- Job: close the rod end of the hydraulic cylinder that drives a grinder's table. It guides and seals the rod, forms the end cushion and stops the piston.
- Datum: the cylinder head's outer face, in mm.
- The head's seat, bore 65, runs 68 inward to the tube, whose bore narrows from 65 to 63 over 3. The piston must stop 73 inward.
- Four M8 threads lie on a circle of 86.
- A G1/2 port breaks into one side of the seat, 52 inward, and passes 40 l/min.
- Rod: 45, chromed, 0.42 m/s. Its cushion sleeve is 40 long and tapers from 50.84 to 50.74; it needs 0.16 of play at the thick end.
- Seals: rod 45 × 55 × 8, wiper 45 × 53 × 5, O-ring 60 × 3.
- Outside, the rod's end comes within 41 of the datum.
- Pressure: 40 bar; cushion peaks are estimated at 125 bar.
- Wet grit outside.
- 60 a year.

The chromed rod slides in this part, so it is bronze CuSn12. Bore, pilot and seal grooves are turned in one chucking, which keeps them concentric. The wiper's groove follows in a second.

The rod runs in 45.06, on a land 24 long behind its seal. A lip of 50.5 holds the wiper in its groove.

The nose reaches 73 inward and stops the piston. Its room, 51 in diameter and 45 deep, takes the 40 mm sleeve and leaves 5 at the tip. Oil leaves there through four 10 mm holes into a groove 35 wide, which meets the port wherever that lies round the seat. At 40 l/min the holes pass 2.1 m/s.

A peak of 125 bar on the ring between 65 and 51 gives 12.5 × 1276 = 16 kN. The wall between groove and room is 3 thick; less the holes, 389 mm² remain, at 41 MPa. The peak is still to be tested.

The flange is 78 square and 15 thick. With M8 heads it stands 23 out, clear of the rod's end.

CAD program (FreeCAD, mm):

```python
"""Gland."""

import math
import FreeCAD as App
import Part
from FreeCAD import Vector

UP = Vector(0, 0, 1)
DOWN = Vector(0, 0, -1)
CLEARANCE = {4: 4.5, 5: 5.5, 6: 6.6, 8: 9, 10: 11, 12: 13.5, 16: 17.5, 20: 22, 24: 26}
RING_DEPTH, RING_WIDTH = 2.5, 4  # groove for an O-ring of cord 3


def polar(radius, degrees, z=0):
    return Vector(radius * math.cos(math.radians(degrees)), radius * math.sin(math.radians(degrees)), z)


def circle_of(diameter, count, z, start=0):
    return [polar(diameter / 2, start + 360 * k / count, z) for k in range(count)]


RAM_BORE = 63
RAM_ROD = 45
RAM_BLOCK = 80
RAM_SOCKET = 12
GLAND_FLANGE = 15
GLAND_NOSE = 73
GLAND_SEAT = RAM_BORE + 2
GLAND_ROOM = 51
GLAND_ROOM_END = -28
GLAND_WAIST = 57
GLAND_PORTS = [(polar(GLAND_WAIST / 2, a, GLAND_ROOM_END - 6), polar(-1, a)) for a in range(45, 360, 90)]
GLAND_SQUARE = 78
GLAND_RING_Z = -14
ROD_SEAL_Z = -4
ROD_WIPER = 5
ROD_WIPER_LIP, ROD_WIPER_LIP_D = 2, 50.5  # a lip keeps the rod's wiper in its groove, ISO 6195 A
ROD_WIPER_Z = GLAND_FLANGE - ROD_WIPER_LIP - ROD_WIPER
GLAND_SCREWS = circle_of(86, 4, GLAND_FLANGE, 45)


def bore(d, z0, z1):
    return Part.makeCylinder(d / 2, z1 - z0, Vector(0, 0, z0), UP)


def groove(d0, d1, z0, z1):
    """A ring about z between two diameters."""
    return bore(d1, z0, z1).cut(bore(d0, z0, z1))


def ring_groove(d, z):
    return groove(d - 2 * RING_DEPTH, d, z - RING_WIDTH / 2, z + RING_WIDTH / 2)


half, pilot, nose, step = GLAND_SQUARE / 2, GLAND_SEAT - 0.04, RAM_BORE - 2, RAM_SOCKET - RAM_BLOCK

flange = Part.makeBox(GLAND_SQUARE, GLAND_SQUARE, GLAND_FLANGE, Vector(-half, -half, 0))
corners = [e for e in flange.Edges if abs(e.CenterOfMass.z - GLAND_FLANGE / 2) < 1e-6]
flange = flange.makeFillet(6, corners)

spigot = bore(pilot, step + 0.5, 0)
taper = Part.makeCone(nose / 2, pilot / 2, step + 0.5 + GLAND_NOSE, Vector(0, 0, -GLAND_NOSE), UP)
gland = flange.fuse(spigot).fuse(taper).removeSplitter()

cuts = [
    groove(GLAND_WAIST, GLAND_SEAT, 10 - GLAND_NOSE, GLAND_ROOM_END),  # the head's port opens into this groove
    bore(GLAND_ROOM, -GLAND_NOSE, GLAND_ROOM_END),
]
cuts += [Part.makeCylinder(10 / 2, 6, mouth, way) for mouth, way in GLAND_PORTS]
cuts += [
    bore(RAM_ROD + 0.06, -GLAND_NOSE, GLAND_FLANGE),
    bore(RAM_ROD + 10, ROD_SEAL_Z, ROD_SEAL_Z + 8),
    bore(RAM_ROD + 8, ROD_WIPER_Z, ROD_WIPER_Z + ROD_WIPER),
    bore(ROD_WIPER_LIP_D, ROD_WIPER_Z, GLAND_FLANGE),
    ring_groove(GLAND_SEAT, GLAND_RING_Z),
]
cuts += [Part.makeCylinder(CLEARANCE[8] / 2, GLAND_FLANGE, seat, DOWN) for seat in GLAND_SCREWS]

for tool in cuts:
    gland = gland.cut(tool)

result = gland.removeSplitter()
Part.show(result)
```
